A robot backs into its dock, where two sprung contacts press on two of these parts, one above the other.

**Dock.** Each contact is 20 mm wide and 6 mm high. It may land up to 75 mm to either side of the middle and 4 mm high or low. It carries 12 A for up to four hours.

**Rear panel.** Flat plastic, 2.7 mm thick and 262 mm wide. For each part it has two 5 mm holes, 70 mm to each side of the middle, through which the part is held and wired with M4 threads. The two parts are centred 49 mm apart in height, with 6.4 mm infrared lenses about halfway between them.

**Use.** Several dockings a day, wiping with disinfectant, and no sharp ends, as people brush past. The outer face must be flat where the contact lands.

**Number.** 1,000 a year.

Contact must hold anywhere within 75 + 10 = 85 mm of the middle, and over 6 + 2 × 4 = 14 mm of height. A strip of 196 × 18 mm covers both: its round ends begin only at 89 mm. Those ends also leave no corner to catch on clothes. The rim of the outer face stands 3 mm proud of the panel and would come sharp from the laser, so it is rounded to 0.5 mm all round before plating. This leaves 17 mm of the height flat, where the contact needs 14 mm. Between the two strips 31 mm stays free for the lenses.

Copper, 3.04 mm thick, is laser cut and nickel plated, since bare copper would tarnish under disinfectant and spoil the contact. Current doesn't set the thickness: from one stud to the other the strip has 0.04 milliohm, and 12 A makes about 6 mW there. The thickness gives two pressed-in M4 studs a seat. Their 4 mm holes are 70 mm to each side, and the studs end level with the face, so the contact can land on them too.

The model, in CadQuery:

```python
"""Charging strip."""

import cadquery as cq

STRIP_L = 196
STRIP_H = 18
STRIP_T = 3.04
STRIP_EDGE_R = 0.5  # of the outer face's rim, rounded before plating
STRIP_STUDS = [(-70, 0), (70, 0)]
STUD_D = 4

result = (
    cq.Workplane("XY")
    .slot2D(STRIP_L, STRIP_H)
    .extrude(STRIP_T)
    .faces(">Z")
    .edges()
    .fillet(STRIP_EDGE_R)
    .pushPoints(STRIP_STUDS)
    .circle(STUD_D / 2)
    .cutThruAll()
)
```
